Loose M3 x 8 screws are poured into a small feeder and must reach a turning drum behind. Design the walls that hold them, up to 1 kg.

Datum: x from the middle, y back from the feeder's front, z up from its underside. The front wall exists already: a steel sheet whose rear face is at y 79.5, to which your piece is welded. The drum's front face is at y 115. It turns about z 78, and its mouth has a radius of 38. Screws may enter it only low down and must not fall out elsewhere.

A floor plate, 79 wide, slopes down to the back and meets it at z 54.7. A vibrating track, 8 wide, from z 86 to 100, runs through into the drum and must not be touched. Two plates beside it, leaning out at 45° from x ±5, z 100.5, are welded to your back wall; each is 12 wide. Filling plates stand on the rim at z 134. 200 a year.

Three walls in one strip hold the screws, but not the full 1 kg: a U of 1.5 mm stainless steel 304, laser cut, folded twice and welded to the front sheet. Screws slide on it all day, so it has no coat to wear off into the feed.

The back stands at y 114, 1 mm from the drum. It is 82 mm wide and runs from z 36 to 134, so it covers the whole mouth, which spans 76 mm from z 40 to 116.

The gate is 52 mm wide, from just under the floor's edge to z 84. At its lower corners the round mouth is still 59 mm wide, so no screw meets the drum's rim.

Above it a 10 mm slot lets the track through with 1 mm each side. From z 100.5 the slot widens at 45° along the two leaning plates and ends at z 113.

These walls don't hold 1 kg. Loose screws weigh about 3 g per cm³, and between the floor and z 80, 6 mm under the track, there is room for 33 x 79 x 15.8 mm on average: 41 cm³, or 0.12 kg. The drum takes about 80 cm³, or 0.24 kg. More would lie against the track and damp it, then bury it and run into the drum through its slot. So a slot in each side wall, 14 mm long and 1 mm high, marks the fill line at z 80; a screw's 3 mm shank can't pass it. Up to that line, hopper and drum hold 0.36 kg.

The other 0.64 kg needs 215 cm³, and no shape of these walls gives it: all the room left between front sheet and drum is beside the track or over it. This is open, and the lead engineer has to choose. Either the feeder is filled with 0.36 kg and topped up by hand, which misses the 1 kg, or a supply hopper of at least 215 cm³ stands over the filling opening, with a driven outlet and a level sensor at the line. That keeps the 1 kg, but adds a drive and a sensor to the feeder.

The model, in OpenSCAD:

```openscad
// Hopper.
$fn = 96;

SHELL = 1.5;
BELT_WIDTH = 15;
BELT_Z = 15;
BULKHEAD_Y = 78;
DRUM_STAND_Y = 155;
DRUM_LENGTH = 34;
HOPPER_HALF = 41;
HOPPER_Z = [36, 134];
HOPPER_FLOOR_Z = 72;
HOPPER_FALL = 30;
GATE_HALF = 26;
WING_LENGTH = 12;
WING_LEAN = 45;
TRACK_TOP = 100;
TRACK_HALF = 4;
FILL_LINE = [[92, 106], [79.5, 80.5]];  // y and z of its slots; more screws would lie against the track

IDLER_SEAT = BELT_Z - BELT_WIDTH / 2 - 1.5;
HOPPER_Y = [BULKHEAD_Y + SHELL, DRUM_STAND_Y - IDLER_SEAT - DRUM_LENGTH - 1];
WING_FOOT = [TRACK_HALF + 1, TRACK_TOP + 0.5];
HOPPER_BACK = HOPPER_Y[1] - SHELL;
SILL = HOPPER_FLOOR_Z + (SHELL - (HOPPER_BACK - HOPPER_Y[0]) * sin(HOPPER_FALL)) / cos(HOPPER_FALL);  // where the floor meets the back

GATE_RADIUS = 2;
eps = 0.01;

// A rectangle symmetric about x = 0, with its two rear corners rounded.
module bay(half, front, rear, radius) {
    hull() {
        translate([-half, front]) square([2 * half, 1]);
        for (side = [-1, 1])
            translate([side * (half - radius), rear - radius]) circle(radius);
    }
}

// Sheet folded around the sides and back: each bend has an inside radius of SHELL.
module walls() {
    translate([0, 0, HOPPER_Z[0]])
        linear_extrude(HOPPER_Z[1] - HOPPER_Z[0])
            difference() {
                bay(HOPPER_HALF, HOPPER_Y[0], HOPPER_Y[1], 2 * SHELL);
                bay(HOPPER_HALF - SHELL, HOPPER_Y[0] - eps, HOPPER_BACK, SHELL);
            }
}

// The gate above the floor and the way for the track, in x and z.
module back_opening() {
    x = WING_FOOT[0];
    z = WING_FOOT[1];
    dx = WING_LENGTH * cos(WING_LEAN);
    dz = WING_LENGTH * sin(WING_LEAN);
    sill = SILL - 0.3;
    lintel = TRACK_TOP - 16;

    // gate
    offset(r = GATE_RADIUS)
        translate([-GATE_HALF + GATE_RADIUS, sill + GATE_RADIUS])
            square([2 * (GATE_HALF - GATE_RADIUS), lintel - sill - 2 * GATE_RADIUS]);

    // track
    translate([-x, lintel - 1]) square([2 * x, z - lintel + 2]);

    // wings
    hull() {
        polygon([[-x, z], [x, z], [x + dx, z + dz], [-x - dx, z + dz]]);
        for (side = [-1, 1])
            translate([side * (x + dx - GATE_RADIUS), z + dz + 4 - GATE_RADIUS])
                circle(GATE_RADIUS);
    }
}

// Its back shuts the drum's mouth, but for a gate above the floor and a way for the track.
module hopper() {
    difference() {
        walls();

        translate([0, HOPPER_Y[1] + eps, 0])
            rotate([90, 0, 0])
                linear_extrude(SHELL + 2 * eps) back_opening();

        // one slot in each side wall
        translate([-HOPPER_HALF - eps, FILL_LINE[0][0], FILL_LINE[1][0]])
            cube([
                2 * (HOPPER_HALF + eps),
                FILL_LINE[0][1] - FILL_LINE[0][0],
                FILL_LINE[1][1] - FILL_LINE[1][0]
            ]);
    }
}

hopper();
```
